- Lies between three flat heaters and the thick plate that clamps them up against a vacuum pump's boiler. It must press on the sheaths along their length, although they differ slightly in height. It is renewed with the heaters.
- Datum: the pump's axis, with 0° toward the side outlet.
- The sheaths, 12 mm wide, run round the axis at radii of 55, 95, 135 and 175 mm.
- M10 studs pass through at 155 mm radius (30°, then every 60°) and at 75 mm (60°, 180°, 300°).
- Heater ends, Ø9, pass at 175 mm (9°, 129°, 249°) and 55 mm (30°, 150°, 270°). A Ø36 shield stands in the centre.
- It goes in from below, past studs that reach inward to 195 mm radius at 40°, 83° and 126°, and threads that reach to 197 mm elsewhere.
- Each of the nine nuts pulls about 8 kN, by estimate. Sheaths may reach 550 °C, in air.
- 200 a year, plus spares.

A flat plate would touch only the highest parts of the sheaths. This one has ribs that are meant to yield: where a sheath stands high it dents them, until the lower parts bear too. Whether they yield evenly at 8 kN a nut is to be tested.

The sheet is 0.6 mm stainless 304, thin enough to emboss and able to stand 550 °C in air. Twelve radial ribs, 1.5 mm high and 3 mm wide on top, run from 50 to 182 mm radius. They lie across the sheaths, which run round the axis, and miss every hole by at least 4 mm.

A turret punch makes holes, outline and ribs with small standard tools. The outline has twelve straight sides, which suits straight punching. Its corners lie at 197 mm radius, at the ends of the ribs, and its sides pass the studs in the skirt, which a full circle of that radius would hit.

Holes are 12 mm for studs, 14 mm for heater ends and 44 mm for the shield.

The part in FreeCAD (millimetres):

```python
"""Crush plate."""

from math import cos, radians, sin

import FreeCAD as App
import Part
from FreeCAD import Vector

HEATER_RS = (175, 135, 95, 55)
HEATER_ENDS = [(HEATER_RS[0], 9), (HEATER_RS[-1], 30)]
STUDS = [(155, 30), (155, 90), (75, 60)]
CRUSH_R, CRUSH_T, CRUSH_SIDES = 197, 0.6, 12
RIB_FROM, RIB_TO, RIB_W, RIB_H, RIBS = 50, 182, 3, 1.5, 12  # at full height, before the heaters dent them
STUD_HOLE = 12
END_HOLE = 14
SWITCH_HOLE = 44
THIRDS = (0, 120, 240)
Z = Vector(0, 0, 1)


def polar(r, angle):
    return Vector(r * cos(radians(angle)), r * sin(radians(angle)), 0)


STUD_PLACES = [polar(r, a + third) for r, a in STUDS for third in THIRDS]
END_PLACES = [polar(r, a + third) for third in THIRDS for r, a in HEATER_ENDS]
RIB_ANGLES = [(k + 0.5) * 360 / RIBS for k in range(RIBS)]


def heater_holes(stud_hole):
    holes = []
    for places, d in ((STUD_PLACES, stud_hole), (END_PLACES, END_HOLE), ([Vector(0, 0, 0)], SWITCH_HOLE)):
        holes += [Part.makeCylinder(d / 2, CRUSH_T + 2, p - Z) for p in places]
    return holes


def make_rib():
    """A rib along x, with round ends and sides that slope at 45 degrees."""
    foot, top = RIB_W / 2 + RIB_H, RIB_W / 2
    start, end = RIB_FROM + top, RIB_TO - top
    profile = Part.makePolygon([
        Vector(start, -foot, 0),
        Vector(start, foot, 0),
        Vector(start, top, RIB_H),
        Vector(start, -top, RIB_H),
        Vector(start, -foot, 0),
    ])
    body = Part.Face(profile).extrude(Vector(end - start, 0, 0))
    half_cone = Part.makeCone(foot, top, RIB_H, Vector(0, 0, 0), Z, 180)
    inner = half_cone.rotated(Vector(0, 0, 0), Z, 90).translated(Vector(start, 0, 0))
    outer = half_cone.rotated(Vector(0, 0, 0), Z, -90).translated(Vector(end, 0, 0))
    return body.multiFuse([inner, outer]).removeSplitter()


corners = [polar(CRUSH_R, RIB_ANGLES[0] + k * 360 / CRUSH_SIDES) for k in range(CRUSH_SIDES)]
plate = Part.Face(Part.makePolygon(corners + corners[:1])).extrude(Vector(0, 0, CRUSH_T))
plate = plate.cut(heater_holes(STUD_HOLE))

rib = make_rib()
ribs = [rib.rotated(Vector(0, 0, 0), Z, angle) for angle in RIB_ANGLES]
plate = plate.multiFuse([r.translated(Vector(0, 0, CRUSH_T)) for r in ribs]).removeSplitter()
plate = plate.cut(ribs)

result = plate.removeSplitter()
Part.show(result)
```
